Two flat steel arms cross at mid-length to form one side of a low scissor lift. Design the pin that joins them at the crossing. The product needs two, so 200 a year.

- Both arms are 10 mm thick and 44 mm wide here; they can be bored to suit.
- A 1 mm bronze washer separates them, and another lies on the inboard arm's free face.
- The pin is fixed in the outboard arm. The inboard arm turns on it through 48° per lift, on a dry composite bush.
- With the lift down, the arms pull against each other with 9 kN, each in its own mid-plane.
- Outboard, the lowered lift leaves a gap between two rails: 20.5 mm below the pin's axis and 22.5 mm above it.
- The joint must come apart for service and be adjustable to 0.1 to 0.2 mm of end play.

The arms' mid-planes are 11 mm apart, so 9 kN also tries to splay them with up to 99 N m. That tilt sets the diameter. In a 16 mm pin it would mean about 250 MPa and hard edge pressure in the bush; at 25 mm it is 65 MPa. A 28 mm bore for the bush still leaves 8 mm of arm on each side.

I turn the pin from 42CrMo4, harden the journal and grind it. A seat 10 mm long and 25.03 in diameter is pressed into the outboard arm. The journal is 24.96 mm and 12.5 long, for two washers, the other arm and a 0.5 mm shim that is picked to set the end play. A circlip groove, 23.9 mm in diameter and 1.3 wide, and a 2 mm tail finish it, so the joint opens with pliers.

The head is 32 mm across and 3 thick. Its 16 mm radius fits between the rails with 4.5 mm to spare below.

The model, in build123d:

```python
"""Cross pin."""

from build123d import *

PRESS, PLAY = 0.03, 0.04  # on a shaft's diameter
LEAD_IN = 0.5
PIN_D = 16
PIN_HEAD = 3
ARM_T = 10
CROSS_D = 25
CROSS_HEAD_D = 32
CROSS_WASHER_T = 1
CROSS_SHIM_T = 0.5
CIRCLIPS = {PIN_D: (15.2, 1.1), CROSS_D: (23.9, 1.3)}
PIN_TAIL = 2


def pin_profile(head_d, head, steps):
    """Half section of a headed pin: the head lies under z = 0, then each (diameter, length) in turn; both ends are chamfered."""
    corners, z = [(0, -head), (head_d - 2 * LEAD_IN, -head), (head_d, LEAD_IN - head), (head_d, 0)], 0
    for d, length in steps:
        corners += [(d, z), (d, z + length)]
        z += length
    return corners[:-1] + [(d, z - LEAD_IN), (d - 2 * LEAD_IN, z), (0, z)]


def clipped(d, seat, *stack):
    """Steps of a scissor pin: the press seat, the journal through all that is stacked on it, the circlip's groove and the tail."""
    return [(d + PRESS, seat), (d - PLAY, sum(stack)), CIRCLIPS[d], (d - PLAY, PIN_TAIL)]


CROSS_PIN = clipped(CROSS_D, ARM_T, CROSS_WASHER_T, ARM_T, CROSS_WASHER_T, CROSS_SHIM_T)
profile = pin_profile(CROSS_HEAD_D, PIN_HEAD, CROSS_PIN)

with BuildPart() as body:
    with BuildSketch(Plane.XZ):
        Polygon(*[(d / 2, z) for d, z in profile], align=None)
    revolve(axis=Axis.Z)

result = body.part
```
